Each of four sheet legs under a 169 kg space probe needs an end piece that joins it to the probe's end ring, which the launcher clamps. Distances are from the probe's axis, measured along the leg's web, and up from the ring's face. The leg's 2 mm aluminium web, parallel to a radial plane that lies 9 mm in front of its seating face, ends 9.5 mm up. Its sloping flange stands 18 mm out from the web's seating face, with an inside bend of 2 mm; the flange's inside face runs from 207.6 mm out at 38 mm up to 176.3 mm out at 11.5 mm up. Another flange closes the leg, and its bend starts 131 to 133 mm out. The ring is 4 mm thick there, with a rim wall from 158 to 164 mm in radius, and has four M5 clearance holes: 139 and 151 mm out, 10 mm in front of the seating face and 9 mm behind it. At launch the foot takes 8 kN of push or 5 kN of pull. Sixteen are made a year.

The load comes down two thin faces, the web and the sloping flange, and has to reach four screws on both sides of the web. The foot is milled from a 6061-T6 block in three set-ups, from the front, the back and the ring's side, with a 4 mm wall against each face and a 9 mm base.

Five 4 mm rivets hold the web and two the flange. Shared evenly, 8 kN puts 1.1 kN on each, or 91 MPa of shear. But the sloping flange gives under a straight push, and if the web's five take it all, each has 1.6 kN, or 127 MPa. The rivets must therefore be of an alloy such as 2117-T4, which shears at about 200 MPa; soft pure aluminium shears at about 65 MPa and would fail. The holes are drilled off the leg, so that all seven fill.

The base is 34 mm wide and tapped M5 through its full 9 mm. On the flange's side it reaches 162.7 mm out, over the rim wall, so push goes into the wall there and bends the 4 mm plate less. A 6 mm radius joins base and sloping wall, and a 2 mm chamfer makes room for the sheet's inside bend. The edges of a 1.5 mm chamfer would foul the 2 mm bend by 0.06 mm and keep the foot from lying flat on both faces; at 2 mm they lie just where the bend ends.

CAD program (CadQuery, mm):

```python
"""Gusset foot. Riveted to the gusset's web and sloping flange. Its base reaches over the end ring's rim, and is screwed down on both sides of the web.
The gusset is the sheet leg. x runs out from the probe's axis and y down to the ring, whose face is at y = 440; the web's seating face is at z = 2."""

import cadquery as cq

SHEET_T = 2
BEND_R = 2
FLANGE_W = 20
SETBACK = SHEET_T + BEND_R
FOOT_R, FOOT_HEEL_R, FOOT_SIDES, FOOT_TOP = 133.5, 158, (-14, FLANGE_W), 402
FOOT_BASE, FOOT_WALL, FOOT_CHAMFER, FOOT_CORNER = 9, 4, 2, 6  # the chamfer clears the gusset's inside bend
FOOT_SCREWS, FOOT_SCREW_SIDES, FOOT_SCREW_D = (139, 151), (-7, 12), 5  # M5, on both sides of the web
FOOT_RIVET_HOLE = 4.1
SLOPE_RIVETS = [10, 28]
FOOT_RIVETS = [(142, 422), (158, 422), (142, 409), (158, 409), (179, 409)]
RING_Z = 440

UP = cq.Vector(0, 0, 1)
GUSSET_SLOPE = [(253, 361), (175, 427)]
SLOPE_START, SLOPE_END = [cq.Vector(x, y, 0) for x, y in GUSSET_SLOPE]
SLOPE_WAY = (SLOPE_START - SLOPE_END).normalized()
SLOPE_OUT = UP.cross(SLOPE_WAY)


def under_slope(depth, y):
    """The point at this y that lies so deep under the sloping flange."""
    at = SLOPE_END + SLOPE_OUT * (SETBACK - SHEET_T - depth)
    return at.x + SLOPE_WAY.x * (y - at.y) / SLOPE_WAY.y, y


FOOT_FLOOR = RING_Z - FOOT_BASE
FOOT_SLOPE = [under_slope(0, FOOT_TOP), under_slope(0, RING_Z)]
FOOT = [(FOOT_R, FOOT_TOP), *FOOT_SLOPE, (FOOT_R, RING_Z)]
FOOT_POCKET = [(FOOT_R, FOOT_TOP), under_slope(FOOT_WALL, FOOT_TOP), under_slope(FOOT_WALL, FOOT_FLOOR), (FOOT_R, FOOT_FLOOR)]

# The foot's face under the sloping flange, with x toward the slope's start
SLOPE_SEAT = cq.Plane(
    origin=SLOPE_END + SLOPE_OUT * (SETBACK - SHEET_T) + UP * ((FLANGE_W + SETBACK) / 2),
    xDir=SLOPE_WAY,
    normal=SLOPE_OUT,
)

body = (
    cq.Workplane("XY", origin=(0, 0, SHEET_T))
    .polyline(FOOT).close()
    .extrude(FOOT_SIDES[1] - SHEET_T)
    .faces("<Z").edges(">X").chamfer(FOOT_CHAMFER)
)

pocket = (
    cq.Workplane("XY", origin=(0, 0, SHEET_T + FOOT_WALL))
    .polyline(FOOT_POCKET).close()
    .extrude(FLANGE_W)
    .edges("|Z").edges(">Y").edges(">X").fillet(FOOT_CORNER)
)

heel = (
    cq.Workplane("XY", origin=(FOOT_R, FOOT_FLOOR, FOOT_SIDES[0]))
    .rect(FOOT_HEEL_R - FOOT_R, FOOT_BASE, centered=False)
    .extrude(SHEET_T - FOOT_SIDES[0])
)

web_rivets = (
    cq.Workplane("XY", origin=(0, 0, SHEET_T))
    .pushPoints(FOOT_RIVETS)
    .circle(FOOT_RIVET_HOLE / 2)
    .extrude(FOOT_WALL + 1)
)

slope_rivets = (
    cq.Workplane(SLOPE_SEAT)
    .pushPoints([(s, 0) for s in SLOPE_RIVETS])
    .circle(FOOT_RIVET_HOLE / 2)
    .extrude(-(FOOT_WALL + 1))
)

screws = (
    cq.Workplane("XZ", origin=(0, RING_Z, 0))
    .pushPoints([(r, z) for r in FOOT_SCREWS for z in FOOT_SCREW_SIDES])
    .circle(FOOT_SCREW_D / 2)
    .extrude(FOOT_BASE + 2)
)

result = body.cut(pocket).union(heel).cut(web_rivets).cut(slope_rivets).cut(screws)
```
